Front wall of a driverless truck's body, between the mast and the battery bay with the controllers above it. Sizes are from the truck's centreline (right positive) and the battery floor.

- Stands on the floor. Side covers lie 437 either side, the right one only from height 620 up; the wall tops are at 955.
- Dash: M6 screws at x ±110 and ±330, height 880.
- Battery connector, outside: M6 at x 373 and 417, height 400.
- Two 10 mm power leads come in at x 307 and 325, height about 665.
- Two battery leads leave at x 384 and 406, height 598. They must come away sideways with the battery, to the right.
- Six hoses and cables pass between x 352 and 401 at height 815. Their entry frame has M5 screws at x 371, heights 788 and 842.
- Lead duct: M5 at x 281 and 351, heights 385 and 605.
- 120 mm fan, inside, centred at x −290, height 775; M4 on a 105 mm square.
- Fixed to its inner face: the front edge of the controllers' shelf, at height 625 to 640, and the plates that hold the driver's guard posts, at x ±405 to ±417, from height 655 up.
- Indoors; 200 a year.

This wall holds screws, a shelf and the guard's plates, and lets lines through. One flat plate does all that, laser-cut from S235 and welded to the floor.

It is 8 mm thick so that all threads can be cut straight into it. The plate offers an M6 screw 8 mm of thread, and no nuts are needed in the closed bay behind. The plate is 874 wide and 955 high, which fills the space between the covers.

The hose window is 60 × 28 mm and the power lead window 36 × 42 mm, both with 12 mm corner radii. The battery leads get a notch instead, open to the right edge: with a closed window, the leads would have to be unthreaded at each battery change. Edge strip, which is not drawn, lines the windows and the notch, so that the cut steel cannot chafe the lines.

Air for the fan enters through eight slots of 88 × 6 mm, at a pitch of 12 mm, cut in the same laser pass, so there is no separate grille. They also guard the fan, whose blades turn about 12 mm behind the wall's outer face. A finger can pass a 10 mm slot, and ISO 13857 then asks for 80 mm to the blades; for a 6 mm slot 10 mm is enough. Five slots of 10 mm would give only 3% more open area.

The model, in build123d:

```python
"""Front wall.

x is the brief's; z counts from the ground, 245 below the battery floor, and y rearward from the front load wheels' axle.
"""

import math
from functools import cache
from build123d import *

BODY_HALF = 440
BODY_FRONT = 975
BODY_TOP = 1200
SKIN_T = 3
FRONT_T = 8
INNER_HALF = BODY_HALF - SKIN_T
DECK_Z = (235, 245)
DASH_SCREWS = [(x, 1125) for x in (-330, -110)] + [(x, 1125) for x in (110, 330)]
LOOP_WINDOW = ((346, 406), (1046, 1074))
LEAD_WINDOW = ((298, 334), (888, 930))
LEAD_NOTCH = ((372, 450), (825, 862))
ENTRY_AT = (371, sum(LOOP_WINDOW[1]) / 2)
ENTRY_EARS = [(0, -27), (0, 27)]
FAN_AT = (-290, 1020)
FAN_HOLES = [(x, y) for x in (-52.5, 52.5) for y in (-52.5, 52.5)]
PLUG_AT = (395, 690)
PLUG_HOLES = [(-22, -45), (22, -45)]
DUCT_T = 2
DUCT_FLANGE = 22
DUCT_SCREW_Z = (630, 850)


def about(size, middle=0):
    return middle - size / 2, middle + size / 2


def moved_by(points, centre):
    return [(u + centre[0], v + centre[1]) for u, v in points]


def face_plane(axis, span):
    """The plane from which an extrusion covers that span of the axis."""
    return {"x": Plane.YZ.offset(span[0]), "y": Plane.XZ.offset(-span[1]), "z": Plane.XY.offset(span[0])}[axis]


def outline(corners, plane):
    """A polygon as a face; a corner's third number is its radius."""
    points, edges, ends = [Vector(*c[:2]) for c in corners], [], []
    for corner, before, point, after in zip(corners, points[-1:] + points, points, points[1:] + points):
        back, onward, radius = (before - point).normalized(), (after - point).normalized(), corner[2] if len(corner) == 3 else 0
        half = math.radians(back.get_angle(onward)) / 2
        ends.append([point + way * (radius / math.tan(half)) for way in (back, onward)])
        if radius:
            edges.append(Edge.make_three_point_arc(ends[-1][0], point + (back + onward).normalized() * (radius / math.sin(half) - radius), ends[-1][1]))
    edges += [Edge.make_line(a[1], b[0]) for a, b in zip(ends, ends[1:] + ends) if (a[1] - b[0]).length > 1e-6]
    return plane * Face(Wire(edges))


def oblong(u, v, radius=0):
    return [(u[0], v[0], radius), (u[1], v[0], radius), (u[1], v[1], radius), (u[0], v[1], radius)]


def plate(axis, span, corners, mode=Mode.ADD):
    plane = face_plane(axis, span)
    extrude(outline(corners, plane), span[1] - span[0], dir=plane.z_dir, mode=mode)


def window(axis, span, u, v, radius=0):
    plate(axis, span, oblong(u, v, radius), Mode.SUBTRACT)


def rounds(axis, span, d, points=((0, 0),), mode=Mode.ADD):
    with Locations(face_plane(axis, span)), Locations(*points):
        Cylinder(d / 2, span[1] - span[0], align=(Align.CENTER, Align.CENTER, Align.MIN), mode=mode)


def holes(axis, span, d, points=((0, 0),)):
    rounds(axis, span, d, points, Mode.SUBTRACT)


DUCT_X = (LEAD_WINDOW[0][0] - DUCT_T, LEAD_WINDOW[0][1] + DUCT_T)
DUCT_SCREWS = [(x, z) for x in (DUCT_X[0] - DUCT_FLANGE + 7, DUCT_X[1] + DUCT_FLANGE - 7) for z in DUCT_SCREW_Z]


@cache
def make_front_wall():
    span = (BODY_FRONT, BODY_FRONT + FRONT_T)
    with BuildPart() as wall:
        plate("y", span, oblong(about(2 * INNER_HALF), (DECK_Z[1], BODY_TOP)))
        window("y", span, *LOOP_WINDOW, 12)
        window("y", span, *LEAD_WINDOW, 12)
        window("y", span, *LEAD_NOTCH, 12)  # the battery's leads leave with it
        holes("y", span, 6, DASH_SCREWS + moved_by(PLUG_HOLES, PLUG_AT))
        holes("y", span, 5, moved_by(ENTRY_EARS, ENTRY_AT) + DUCT_SCREWS)
        holes("y", span, 4, moved_by(FAN_HOLES, FAN_AT))
        with BuildSketch(face_plane("y", span)):  # the fan's intake, too narrow for a finger to reach the blades
            with Locations(FAN_AT), GridLocations(0, 12, 1, 8):
                SlotOverall(88, 6)
        extrude(amount=FRONT_T, mode=Mode.SUBTRACT)
    return wall.part


result = make_front_wall()
```
